- Left of two rails that lift furniture. It carries 736 N, centred up to 100 mm from y = 20.
- Datum: x outward from the inner face, y rearward from the wheel axis, depth from the top.
- At x = 22, 20 mm deep: lift-screw bearings at y = −155 and 195 (four M5, ±15 mm); M10 guide-rod studs at −194 and 234; motor at 20 (four M4, ±14 mm).
- Furniture peg 21 x 35 x 19 mm at (22, 86). A switch (y 45 to 67) and a latch (105 to 147), both 21 mm wide, reach up to 5 mm below the top. Their M4 screws are at x = 22 ± 15.5, y = 56 and 126.
- Side cover 34 mm deep: six M4 at x = 52, from y = −148, pitch 84 mm.
- Sensor post 20 mm deep: M5 at (7, −222) and (27, −222).
- Furniture legs begin at x = 112.
- Ten a year; hands touch it.

Between screws 350 mm apart, 736 N gives up to 736 × 0.35/4 = 64 N m. If the furniture bears only on the rail's two ends and is centred 100 mm to the rear, the tail takes 736 × 404/626 = 475 N, 147 mm behind the rear screw: 70 N m. The rail is milled from 6061-T6 flat bar: underside and outline first, then the top.

It is 65 mm wide and 626 mm long. Most of it is 20 mm thick, which suits the 19 mm peg and the M10 threads. A 19 mm wide lip along the outside is 34 mm deep. It meets the side cover and stiffens the rail where the peg window cuts through. Even the lip alone, less an M4 hole, sees only 70,000/(15 × 34²/6) = 24 MPa.

The window is 22 x 36 mm, with a 1 mm lead-in. It leaves the peg 0.5 mm a side, but with a corner radius of 3.5 mm a square-edged peg would foul each corner by 0.7 mm. The radius is therefore 1.2 mm, which clears the peg by 1.2 − 0.7 × √2 = 0.2 mm. A pocket 15 mm deep takes latch and switch and leaves a 5 mm skin, through which a 2 mm cutter can mill these corners. Even if they raise the 24 MPa fivefold, 120 MPa is only half the alloy's yield strength. All threads are blind, so the top stays closed.

The top edges are rounded to 3 mm for hands. The lower edges would be sharp from the mill, so they are broken by 0.3 mm, which is cut but not drawn. The nose slants at 36°.

CAD program (CadQuery, mm):

```python
"""Left rail."""

import math
import cadquery as cq

RAIL_IN = 213
RAIL_W = 65
RAIL_Y = (-287, 342)
RAIL_T = 20
RAIL_SEAM = 34
RAIL_EDGE_R = 3
NOSE_ANGLE, NOSE_R, TAIL_R, TIP_R = 36, 45, 35, 3
NOSE_CORNER_Y = RAIL_Y[0] + RAIL_W * math.tan(math.radians(NOSE_ANGLE))
LIP_W = 19
WINDOW, WINDOW_AT, WINDOW_R, WINDOW_LEAD_IN = (22, 36), (235, 86), 1.2, 1  # the corners clear a square-edged peg
SKIRT_SCREW_X, SKIRT_SCREW_Y = 265, [-148 + 84 * k for k in range(6)]
COUPLING_Y = (-47, 67)
COUPLING_DEPTH = 15
COUPLING_R = 5.5
MODULE_SWITCH_SCREWS, LATCH_SCREWS = [(-15.5, -30), (15.5, -30)], [(-15.5, 40), (15.5, 40)]
LIFT_X, LIFT_Y, BELT_CENTRES = 235, 20, 175
JACKS = {"front": -1, "rear": 1}
LIFT_MOTOR_BOLTS = [(x, y) for x in (-14, 14) for y in (-14, 14)]
THRUST_BOLTS = [(x, y) for x in (-15, 15) for y in (-15, 15)]
ROD_Y = 39
ROD_STUD = (10, 12.5)
POST_AT = (230, -253)
POST_SCREWS = [(-10, 31), (10, 31)]
PITCH = {3: 0.5, 4: 0.7, 5: 0.8, 6: 1, 8: 1.25, 10: 1.5, 12: 1.75}
TAP_DRILL = {3: 2.5, 4: 3.3, 5: 4.2, 6: 5, 8: 6.8, 10: 8.5}


def drilled(d, depth):
    """A blind hole that ends in the drill's point."""
    point = d / 2 / math.tan(math.radians(70))
    return (
        cq.Workplane("XZ")
        .polyline([(0, 0), (d / 2, 0), (d / 2, depth), (0, depth + point)])
        .close()
        .revolve(360, (0, 0), (0, 1))
    )


def tapped(d, depth):
    """A blind thread; the drill goes two pitches further."""
    return drilled(TAP_DRILL[d], depth + 2 * PITCH[d]).union(cq.Workplane("XY").circle(d / 2).extrude(depth))


def oblong(width, height, r):
    return cq.Sketch().rect(width, height).vertices().fillet(r)


def jack_y(end):
    return LIFT_Y + JACKS[end] * BELT_CENTRES


def shifted(spots, by):
    return [(x + by[0], y + by[1]) for x, y in spots]


def rail_blank():
    """x = 0 is the rail's inner face."""
    return (
        cq.Workplane("XY", origin=(0, 0, -RAIL_SEAM))
        .polyline([(0, RAIL_Y[0]), (RAIL_W, NOSE_CORNER_Y), (RAIL_W, RAIL_Y[1]), (0, RAIL_Y[1])])
        .close()
        .extrude(RAIL_SEAM)
        .edges("|Z").edges(">X").edges("<Y").fillet(NOSE_R)
        .edges("|Z").edges(">X").edges(">Y").fillet(TAIL_R)
        .edges("|Z").edges("<X").fillet(TIP_R)
        .faces(">Z").edges().fillet(RAIL_EDGE_R - 0.01)
    )


def rail_threads():
    """Tapped holes in the underside: size, x, y, z, depth."""
    spots = [(ROD_STUD[0], LIFT_X, jack_y(end) + k * ROD_Y, RAIL_T, 14.2) for end, k in JACKS.items()]
    spots += [(5, x, y, RAIL_T, 12) for end in JACKS for x, y in shifted(THRUST_BOLTS, (LIFT_X, jack_y(end)))]
    spots += [(4, x, y, RAIL_T, 10) for x, y in shifted(LIFT_MOTOR_BOLTS, (LIFT_X, LIFT_Y)) + shifted(LATCH_SCREWS + MODULE_SWITCH_SCREWS, WINDOW_AT)]
    spots += [(4, SKIRT_SCREW_X, y, RAIL_SEAM, 10) for y in SKIRT_SCREW_Y]
    spots += [(5, x, y, RAIL_T, 12) for x, y in shifted(POST_SCREWS, POST_AT)]
    return [(d, x - RAIL_IN, y, -z, depth) for d, x, y, z, depth in spots]


def rail_window(grow=0):
    return oblong(WINDOW[0] + 2 * grow, WINDOW[1] + 2 * grow, WINDOW_R + grow)


window_x, window_y = WINDOW_AT[0] - RAIL_IN, WINDOW_AT[1]

underside = (
    cq.Workplane("XY")
    .box(RAIL_W - LIP_W, RAIL_Y[1] - RAIL_Y[0], RAIL_SEAM - RAIL_T, centered=False)
    .translate((0, RAIL_Y[0], -RAIL_SEAM))
)
window = cq.Workplane("XY", origin=(window_x, window_y, -RAIL_T)).placeSketch(rail_window()).extrude(RAIL_T)
lead_in = (
    cq.Workplane("XY", origin=(window_x, window_y, -WINDOW_LEAD_IN))
    .placeSketch(rail_window(), rail_window(WINDOW_LEAD_IN).moved(cq.Location(cq.Vector(0, 0, WINDOW_LEAD_IN))))
    .loft(ruled=True)
)
coupling_pocket = (
    cq.Workplane("XY", origin=(window_x, window_y + sum(COUPLING_Y) / 2, -RAIL_T))
    .placeSketch(oblong(WINDOW[0], COUPLING_Y[1] - COUPLING_Y[0], COUPLING_R))
    .extrude(COUPLING_DEPTH)
)

part = rail_blank().cut(underside).cut(window).cut(lead_in).cut(coupling_pocket)
for d, x, y, z, depth in rail_threads():
    part = part.cut(tapped(d, depth).translate((x, y, z)))

result = part
```
